A hydraulic toy arm stands loose on the table and would slide when a child pushes its controls. This part is the bar that the other hand holds.

- It is caught between two sockets on one axis. Measured from the floor of the inner socket: that socket has a bore of 18.2 mm and is 4 mm deep; the outer socket's floor is at 106.2 mm, with a bore of 20.2 mm and a depth of 14.2 mm.
- The outer socket is a cap that is fitted last and closes the bar in.
- Load: 30 N from the hand, anywhere on the open length.
- Pleasant to hold, with no sharp edge in reach.
- Indoors, 5 to 35 °C.
- 100,000 a year.

The two sockets hold the bar at both ends, so it needs no fastening of its own. It is a plain cup, injection moulded in PP.

The sockets differ by 2 mm, and that suits a long core: the outside tapers by 0.6° a side from 20 mm at the open end to 17.8 mm at the closed end, and the inside follows it. The wall stays at 1.5 mm all along. The open end hides in the deep cap; the closed end has a 1 mm radius that leads it into the shallow socket.

The length is 105.8 mm, which leaves 0.4 mm between the socket floors.

With 30 N at mid-length, the moment is 30 × 106 / 4 = 800 N·mm. On a section of about 19 mm outside and 16 mm inside, that is some 2.4 MPa, little for PP.

The part in CadQuery (millimetres):

```python
"""Cross tube. A rest for the hand that steadies the base, shut in between the inner socket and a cap.

Z runs from the open end, in the cap, to the closed end, in the inner socket. REST_FROM and REST_TO are the distances of the two ends
from the base's middle plane, which lies 18 mm inward of the inner socket's floor."""

from math import radians, tan
import cadquery as cq

SLIGHT = 0.6  # degrees a side: this tube, inside and out
REST_D = 20
REST_WALL = 1.5
REST_FROM = 18.2
REST_TO = 124


def post(d, z0, z1, draft, edge):
    """A round boss or hole, d across at z0."""
    return (
        cq.Workplane("XZ")
        .polyline([(0, z0), (d / 2, z0), (d / 2 - (z1 - z0) * tan(radians(draft)), z1), (0, z1)])
        .close()
        .revolve(360, (0, 0), (0, 1))
        .faces(">Z")
        .edges()
        .fillet(edge)
    )


REST_L = REST_TO - REST_FROM

tube = post(REST_D, 0, REST_L, SLIGHT, 1)
tube = tube.cut(post(REST_D - 2 * REST_WALL, 0, REST_L - REST_WALL, SLIGHT, 0.5))

result = tube
```
